At up to 4,000 rpm this hollow shaft joins motor, reducer input and brake clutch in a robot's wrist joint, and passes 0.37 N m. Measured from the front face of its front bearing toward the brake, it carries the reducer's wave generator (bore 16, flatted 0.8 mm) from −26.5 to −17, a 17 mm lip seal from −7.5 to −2.5, bearings 17 × 26 × 5 at 0 and 36.5, a bonded magnet ring (bore 19) from 8 to 31, clutch washers (bore 16, same flat) from 44.3 to 50.4, and an encoder ring (bore 15) from 53.5 to 57. A Ø8 wire tube turns slowly inside it, with a 12 × 3 mm seal at the front end and a 12 × 3.5 mm bearing at the rear; the wave generator, front bearing and clutch must be held endways, and 12,000 shafts are needed a year.

Strength hardly matters: 0.37 N m gives about 1 MPa at the ring grooves. True seats and a seal land that does not wear decide the material, so it is 42CrMo4, turned, with the land hardened and the seats ground.

The diameters step up from both ends to a Ø21 collar, so every piece slides on from its own side. The front bearing stops at a Ø19 shoulder, the magnet ring at the collar and the rear bearing at the end of the magnet seat. The bearing seats are 17.01 mm for a light press.

Three grooves take retaining rings, for the wave generator, the front bearing and the clutch. One 0.8 mm flat at each end drives whatever sits there, which saves keyways in a thin wall.

The bore is 10.5 mm and leaves 1.25 mm round the wire tube. It opens to 12 mm at the ends for the seal and the small bearing.

CAD program (CadQuery, mm):

```python
"""Small rotor shaft. The front face of its front bearing lies at z = -20, and z runs toward the brake."""

import cadquery as cq

SLIP = 0.04
BOND = 0.06
PRESS = 0.02
LEAD_IN = 0.4
PLATE_NOSE = 4
SEAL_WIDTH = 5
INNER_SEAL_WIDTH = 3
STAR_THICKNESS = 1
FLAT_DEPTH = 0.8
CLUTCH_START, CLUTCH_WASHER, LINING, CLUTCH_SPRING = 0.3, 0.8, 0.6, 1.5
STAR_LIFT = CLUTCH_START + CLUTCH_WASHER + LINING
SPRING_LIFT = STAR_LIFT + STAR_THICKNESS + LINING + CLUTCH_WASHER
MOTOR_RING_SEAT = 9.5
MOTOR_RING_TOP = 10
RING_HUB = 3

spline_z, spline_width, gear_back = -47, 6, -23.5
stack, deck = (-12, 11), 24
shaft_d, bearing_width = 17, 5
magnet_seat, shaft_bore, tube_bearing_width = 19, 12, 3.5
groove_d, journal_groove_d, clip = 15.2, 16.2, 1

plate_front = gear_back - PLATE_NOSE
front_bearing = plate_front + SEAL_WIDTH + 2.5
rear_bearing = deck - 2.5 - bearing_width
end_d, ring_seat = shaft_d - 1, shaft_d - 2
wave_front, wave_back = spline_z + 0.5, spline_z + spline_width + 4
shaft_start, shaft_end = wave_front - 2.5 * clip, deck + MOTOR_RING_TOP + RING_HUB
clips = (wave_front - clip, front_bearing - clip, deck + SPRING_LIFT + CLUTCH_SPRING + CLUTCH_WASHER)  # wave generator, front bearing, clutch


def steps(start, *rows, bore=False):
    """The (r, z) outline of turned steps (diameter, end z), with a lead-in on each open edge."""
    points, way = [], -1 if bore else 1
    for k, (d, end) in enumerate(rows):
        lead_in = LEAD_IN if end - start >= 1 else LEAD_IN / 2
        first, last = (min(lead_in, way * (d - rows[n][0]) / 5) if 0 <= n < len(rows) else lead_in for n in (k - 1, k + 1))
        points += [(d / 2 - way * first, start), (d / 2, start + first)] if first > 0 else [(d / 2, start)]
        points += [(d / 2, end - last), (d / 2 - way * last, end)] if last > 0 else [(d / 2, end)]
        start = end
    return points


journal = shaft_d + PRESS / 2
outside = steps(shaft_start, (end_d + PRESS, wave_back), (journal, front_bearing + bearing_width), (magnet_seat, stack[0] - 2),
                (magnet_seat + 2, stack[0]), (magnet_seat - BOND, rear_bearing), (journal, deck + CLUTCH_START),
                (end_d - SLIP, deck + MOTOR_RING_SEAT), (ring_seat - PRESS, shaft_end))
inside = steps(shaft_start, (shaft_bore, shaft_start + INNER_SEAL_WIDTH), (shaft_bore - 1.5, shaft_end - tube_bearing_width),
               (shaft_bore - PRESS / 2, shaft_end), bore=True)

shaft = cq.Workplane("XZ").polyline(outside + inside[::-1]).close().revolve(360, (0, 0), (0, 1))

# the groove diameter is that of DIN 471 for the seat in which it lies
for d, z in zip((groove_d, journal_groove_d, groove_d), clips):
    groove = cq.Workplane("XY", origin=(0, 0, z - 0.05)).circle((shaft_d + 1) / 2).circle(d / 2).extrude(clip + 0.05)
    shaft = shaft.cut(groove)

for z0, z1 in (shaft_start, wave_back), (deck + CLUTCH_START, shaft_end):  # they drive the wave generator, the clutch washers and the encoder ring
    flat = cq.Workplane("XY", origin=(end_d / 2 - FLAT_DEPTH + 2, 0, z0)).box(4, shaft_d, z1 - z0, centered=(True, True, False))
    shaft = shaft.cut(flat)

result = shaft
```
